This is the outer disc of a robot's track wheel. It carries the wheel's main bearing, holds a soft tyre and keeps the track from sliding outward off the wheels. From the side plate's face: the fixed 6 mm axle sleeve ends at 33.3 mm, followed by a 9 mm washer and an M3 cap screw head that ends at 37.1 mm and is tightened from outside. The ABS drum beside it offers a 13 mm socket, open at 40.6 mm and 23 mm deep. The track is centred at 26.8 mm and rolls on the tyre at a radius of 23.75 mm; its outer guide horns fill 38.2 to 40.8 mm and reach 4.5 mm inside that radius. Loads are 75 N radially and up to 16 N sideways through the horns. The maker needs 30,000 a year.

The bearing belongs under the middle of the track, so the disc's stem reaches deep into the drum. Its bore is 6.2 mm and runs from 21 to 33 mm, centred at 27 mm. On the 6 mm sleeve, 75 N over 12 mm of length is 1 MPa. Two mould pins meet in the middle of the bore, so it drafts both ways.

Moulded ABS suits the quantity and bonds by solvent to the drum. The 12.8 mm stem fills the socket's mouth. A well 9.6 mm wide takes the washer and screw head, and the washer covers the bearing's outer ledge, which keeps the wheel on.

A hard flange of 23 mm radius stands 0.4 mm outside the horns. It takes the side load, so the tyre in front of it doesn't rub. The tyre's seat has a radius of 20.6 mm. Six small studs decorate the hub.

The model, in build123d:

```python
"""Wheel dish."""

import math
from build123d import *

EDGE = 0.4
WALL = 1.6
DRAFT = 1
TYRE_Z = (42.4, 46)
DISH_R = 19.2
DISH_Z = 45.3
DISH_FLOOR_Z = 42.2
FLANGE_R, FLANGE_Z = 23, 41.2  # the dish's hard flange behind the tyre takes the side load of the track's horns
SEAT_R, SEAT_Z, SEAT_BORE_R = 20.6, 44, 18  # the rim under the tyre
CAP_R, CAP_Z, CAP_BORE_R, STUD_R, STUD_D, STUD_H = 7.2, 43, 4.8, 6, 1.6, 0.9
STEM_R, STEM_Z = CAP_BORE_R + WALL, (31, DISH_FLOOR_Z - WALL)  # the dish's stem is bonded into the drum's hub
JOURNAL_Z, JOURNAL_WALL = 21, 1.4  # the dish's bearing runs from here to its floor, under the middle of the track
SLEEVE_D = 6
SLEEVE_L = 32.5
RUN_PLAY = 0.2
END_FLOAT = 0.3
AXLE_WASHER = (3.2, 9, 0.8)  # bore, outside, thickness: DIN 9021, at both ends of the sleeve
SLEEVE_Z = AXLE_WASHER[2]
SLEEVE_END = SLEEVE_Z + SLEEVE_L
WELL_Z = SLEEVE_END - END_FLOAT


def lean(depth, angle=DRAFT):
    """How far a drafted wall leans over that depth."""
    return depth * math.tan(math.radians(angle))


BEARING_R = (SLEEVE_D + RUN_PLAY) / 2
JOURNAL_MIDDLE = (JOURNAL_Z + WELL_Z) / 2  # the bearing is drafted both ways from here

tip, under = STEM_Z
floor, stem = WELL_Z, STEM_R - lean(under - tip, 0.6)
well, mouth, journal = CAP_BORE_R - lean(CAP_Z - floor, 0.6), BEARING_R + lean(floor - JOURNAL_MIDDLE, 0.55), BEARING_R + JOURNAL_WALL
with BuildPart() as dish:
    with BuildSketch(Plane.XZ) as section:
        Polygon((mouth, floor), (BEARING_R, JOURNAL_MIDDLE), (mouth, JOURNAL_Z + EDGE), (mouth + EDGE, JOURNAL_Z), (journal, JOURNAL_Z),
                (journal + lean(tip - JOURNAL_Z), tip), (stem - EDGE, tip), (stem, tip + EDGE), (STEM_R, under), (CAP_R + WALL, under),
                (SEAT_BORE_R, DISH_Z - WALL - 0.4), (SEAT_BORE_R + 0.2, FLANGE_Z), (FLANGE_R - EDGE, FLANGE_Z), (FLANGE_R, FLANGE_Z + EDGE),
                (FLANGE_R, TYRE_Z[0]), (SEAT_R, TYRE_Z[0]), (SEAT_R, SEAT_Z), (DISH_R, SEAT_Z),
                (DISH_R, DISH_Z), (CAP_R + WALL, DISH_FLOOR_Z), (CAP_R + 0.2, DISH_FLOOR_Z), (CAP_R, CAP_Z), (CAP_BORE_R, CAP_Z), (well, floor), align=None)
        for corner, radius in (((CAP_R + WALL, DISH_FLOOR_Z), 3), ((journal, tip), EDGE), ((STEM_R, under), EDGE), ((SEAT_BORE_R, DISH_Z - WALL), EDGE)):
            fillet(section.vertices().sort_by_distance((*corner, 0))[0], radius)
    revolve(axis=Axis.Z)
    with BuildSketch(Plane.XY.offset(CAP_Z)), PolarLocations(STUD_R, 6):
        Circle(STUD_D / 2)
    extrude(amount=STUD_H)
    fillet(dish.edges().filter_by_position(Axis.Z, CAP_Z + STUD_H - 0.01, CAP_Z + STUD_H + 0.01).filter_by(lambda edge: edge.length < 2 * math.pi * STUD_D), EDGE)

result = dish.part
```
